A bench wire stripper pushes slit cable out at its back, where a sharp disc blade turns just inside the frame. This part keeps hands off the blade from above, while the user can still watch the cut.

Heights are from the bench, widths from the machine's centre.

- It lies against a flat frame 90 mm wide, whose top is at 232.
- M4 threads in the frame: at ±39, height 119, and at 0, height 223.
- The blade is 50 mm in diameter. Its axis moves between heights 91 and 170, and its rim stays 15 mm inside the frame's back face.
- The thickest cable is 38 mm, with its centre at height 92.1. It leaves bowed and with its jacket opened, and needs at least 10 mm free all round.
- Workshop dust, chips and an occasional knock.

The user must see the cut, so the guard is clear acrylic, 3 mm thick and flat, which a laser cuts complete with its holes.

It is 90 mm wide like the frame and runs from the frame's top down to height 112.5. The thickest cable's upper side is at 111.1, so a straight edge would clear it by only 1.4 mm, and a bowed cable would rub. An arch of 30.5 mm radius about the cable's centre gives 11.5 mm all round and leaves the rest of the edge low.

The three holes are 4.5 mm for M4, so that the sheet is not forced onto its threads. The outer corners have a 2 mm radius, since sharp ones chip and scratch.

The space below the edge stays open for the cable. A finger can still reach in there; that is the price of a 38 mm outlet. It can also reach the blade: with the axis down at 91 for thin wire, the rim's top is at 116, so the whole blade lies below the arch's top at 122.6, and its edge is only 18 mm behind the sheet's outer face. The guard doesn't prevent that cut. Before it is made, the drawing must add a warning against reaching in, just above the arch, which the same laser can engrave.

CAD program (build123d, mm):

```python
"""Rear guard. Lies on the face that meets the frame, its lower edge on the x axis: y = 0 is at height 112.5 above the bench."""

import math
from build123d import *

BASE_T = 16
INSIDE, SIDE_T, SIDE_H, TOP_T = 64, 13, 198, 18
FRAME_W = INSIDE + 2 * SIDE_T
TOP_Z = BASE_T + SIDE_H
SHAFT_Z = 55
GUARD_R = 2
GUARD_T = 3
GUARD_HOLE = 4.5
OUTLET_R = 30.5  # the rear guard's arch round the thickest cable: room for its bow and its opened jacket
GUARD_H = 119.5
GUARD_Z = TOP_Z + TOP_T - GUARD_H
GUARD_SCREW_X, GUARD_SCREW_Z = 39, 119
GUARD_SCREWS = [(-GUARD_SCREW_X, GUARD_SCREW_Z), (GUARD_SCREW_X, GUARD_SCREW_Z), (0, TOP_Z + TOP_T / 2)]
ROOT_D, RIM_D = 21, 44  # of the roller under the cable, at the root and rims of its 90 degree groove
FLANK = (RIM_D - ROOT_D) / 2
CABLE_D = 38  # the thickest cable, which lies on the groove's rims
CABLE_Z = SHAFT_Z + RIM_D / 2 + math.sqrt((CABLE_D / 2) ** 2 - FLANK**2)
UPWARD = (Align.CENTER, Align.CENTER, Align.MIN)
STANDING = (Align.CENTER, Align.MIN)


def make_guard():
    with BuildPart() as guard:
        with BuildSketch():
            RectangleRounded(FRAME_W, GUARD_H, GUARD_R, align=STANDING)
            with Locations([(x, z - GUARD_Z) for x, z in GUARD_SCREWS]):
                Circle(GUARD_HOLE / 2, mode=Mode.SUBTRACT)
        extrude(amount=GUARD_T)
    return guard.part


with BuildPart() as guard:
    add(make_guard())
    with Locations((0, CABLE_Z - GUARD_Z)):
        Cylinder(OUTLET_R, GUARD_T, align=UPWARD, mode=Mode.SUBTRACT)

result = guard.part
```
